Design the frame round the mouth of a robot's hull, on which the removable deck seals to IP67.

Datum is the machine's middle, x right, y forward. The hull is 510 wide outside with 6 mm side walls. The bow's outer face is at y 600; the stern ends in a flat lip from −610 to −598. Nothing may stand beyond the sides, where the track frames bolt on.

Twenty-two M8 deck screws, their threads bedded in sealant, reach 11 mm below the sealing face: x ±242 at every 150 from y −450 to 450, and x ±70 and ±222 at y ±584. Foam 6 mm thick is squeezed to 4 on that face. A stop button's 20 mm neck comes down at (−184, −586), its lead running forward.

The battery, 400 wide and 428 long, and both drives go in through the mouth. The deck passes on a 2,400 N jet, 345 mm above the joint. Sixty a year.

Foam seals only on a flat face, and welding will pull any frame out of true. So the rim is laser cut from 12 mm S235 plate, welded on, tapped, and then milled to 8 mm. That leaves one screw diameter of M8 thread. The holes open into the hull, where the foam cannot close them, so the sealant on the threads must be renewed each time the deck goes back on.

The outside is 510 wide, flush with the hull, and runs from y −608 to 600; the rear edge rests on 10 mm of the stern lip. The mouth is 444 × 1,100, which passes the battery with 22 mm each side. Strips of 33 mm at the sides, 50 in front and 58 behind remain for screws and foam.

A 23 mm notch lets the stop button's neck and lead down, and leaves 10.5 mm of rim behind it. Even a level jet's moment, 2,400 × 0.345 = 828 N m, over 1.168 m between end rows, would put only about 710 N on four screws.

CAD program (FreeCAD, mm):

```python
"""Hull rim."""

import FreeCAD as App
import Part
from FreeCAD import Vector

PANEL_THREAD = 20  # M20 x 1.5, for glands and all panel devices
HULL_X = 255
RIM_T = 8
BOW_Y = 600
RIM_REAR = -608
OPENING = (-550, 550, 222)  # rear, front and half width of the hull's mouth
DECK_SCREWS = [(s * 242, y) for s in (-1, 1) for y in range(-450, 451, 150)] + [(s * x, y) for s in (-1, 1) for x in (70, 222) for y in (-584, 584)]
STOP_AT = (-184, -586)


def rounded_plate(half, rear, front, thickness, radius):
    plate = Part.makeBox(2 * half, front - rear, thickness, Vector(-half, rear, 0))
    corners = [e for e in plate.Edges if abs(e.CenterOfMass.z - thickness / 2) < 1e-6]
    return plate.makeFillet(radius, corners)


def deck_ring(screw_hole, thickness):
    """The outline that rim, gasket and deck flange share. The stop button and its lead come down into the notch."""
    rear, front, half = OPENING
    ring = rounded_plate(HULL_X, RIM_REAR, BOW_Y, thickness, 4)
    ring = ring.cut(rounded_plate(half, rear, front, thickness, 10))
    for x, y in DECK_SCREWS:
        ring = ring.cut(Part.makeCylinder(screw_hole / 2, thickness, Vector(x, y, 0)))

    width = PANEL_THREAD + 3
    x, y = STOP_AT
    notch = Part.makeBox(width, 2 * (rear - y), thickness, Vector(x - width / 2, y, 0))
    notch = notch.fuse(Part.makeCylinder(width / 2, thickness, Vector(x, y, 0)))
    return ring.cut(notch).removeSplitter()


result = deck_ring(8, RIM_T)
Part.show(result)
```
